We need a side rib for the welded bracket that stops a robot's carriage; one stands on each side of a post.

Datum: bracket's outer face, mid-width, beam's top; x outward, mm.

1. The steel post is 34 wide and 20 thick, from x -20 to 0. An anchor plate, 34 wide and 42 high, stands from x -76 to -64. The rib lies against the sides of both.
2. It stands on a sole whose top is at z 12.
3. A shock absorber in the post, axis z 78, pushes outward with 12.7 kN. Its 25 mm threaded body ends at x -47, where a 10 mm rod begins. Shield the thread and the rod's root from knocks from below and beside.
4. Between y ±48 the carriage comes as near as x -87, and two 10 mm screw heads on it, at y ±22 and z 89, as near as x -81. Beyond y ±48 its sides run on to x -5, above z 74, and its frame passes over the bracket at z 103.
5. Screw heads, 18 across, stand at y ±42.
6. Yearly need: 320.

Alone, the post would bend at the sole with 12.7 kN x 66 mm = 838 N m, or 370 MPa on its 34 x 20 section. That is far above what S235 bears. A rib on each side, 8 mm thick, runs the full 76 mm along the sole and ties the post to the anchor plate.

From the anchor, where its top is at z 26, the rib rises to a waist at z 42. The corner there is drawn 24 mm from the outer face, and its 5 mm radius fills it to a depth of 31.6 mm. Post and ribs together have a section modulus of 3,900 mm³ there, and under 12.7 kN x 36 mm = 457 N m they see about 117 MPa.

Above the waist a horn reaches inward to x -62, past the end of the absorber's thread and 15 mm along its rod. It guards them from below and from beside: the rod lies from z 73 to 83 and the thread from z 65.5 to 90.5, so the rib's top edge is at z 91. A top edge at z 70 would lie 3 mm below the rod and leave the upper 20.5 mm of the thread bare. The absorber's 28 mm cap still passes between the ribs, with 3 mm on each side. The horn stays 19 mm clear of the carriage's screw heads at its tip, and of the carriage 23 mm beside it and 12 mm above it. At 8 mm the rib also leaves 8 mm beside the screw heads for the weld.

The rib is laser-cut flat, tumbled, and plated with the bracket.

The part in build123d (millimetres):

```python
"""End bracket gusset."""

import math
from functools import cache
from build123d import *

GUSSET_T, GUSSET_H, GUSSET_REACH, GUSSET_TIP, GUSSET_SLOPE = 8, 91, 62, 27, 30  # the absorber's thread reaches up to z 90.5
GUSSET_WAIST = 24
GUSSET_R = 5
GUSSET_HEEL = 26
BRACKET_L = 76
BRACKET_FOOT = 12


def outline(points, plane=Plane.XY):
    """A polygon; a third number rounds that corner."""
    with BuildSketch(plane) as sketch:
        Polygon(*[p[:2] for p in points], align=None)
        for u, v, *radius in points:
            if radius:
                fillet(sketch.vertices().sort_by_distance((u, v, 0))[0], radius[0])
    return sketch.sketch


@cache
def make_end_bracket_gusset():
    """Its heel braces the post against foot and anchor; its horn shields the absorber's thread and rod from below and beside.
    x and z are the bracket's; y is from the rib's own middle, which stands at y 21 or -21 on the bracket."""
    with BuildPart() as gusset:
        tip = GUSSET_H - GUSSET_TIP
        waist = tip - (GUSSET_REACH - GUSSET_WAIST) * math.tan(math.radians(GUSSET_SLOPE))
        shape = [(0, BRACKET_FOOT), (0, GUSSET_H), (-GUSSET_REACH, GUSSET_H, 2), (-GUSSET_REACH, tip, 2), (-GUSSET_WAIST, waist, GUSSET_R),
                 (-BRACKET_L, GUSSET_HEEL), (-BRACKET_L, BRACKET_FOOT)]
        extrude(outline(shape, Plane.XZ), GUSSET_T / 2, both=True)
    return gusset.part


result = make_end_bracket_gusset()
```
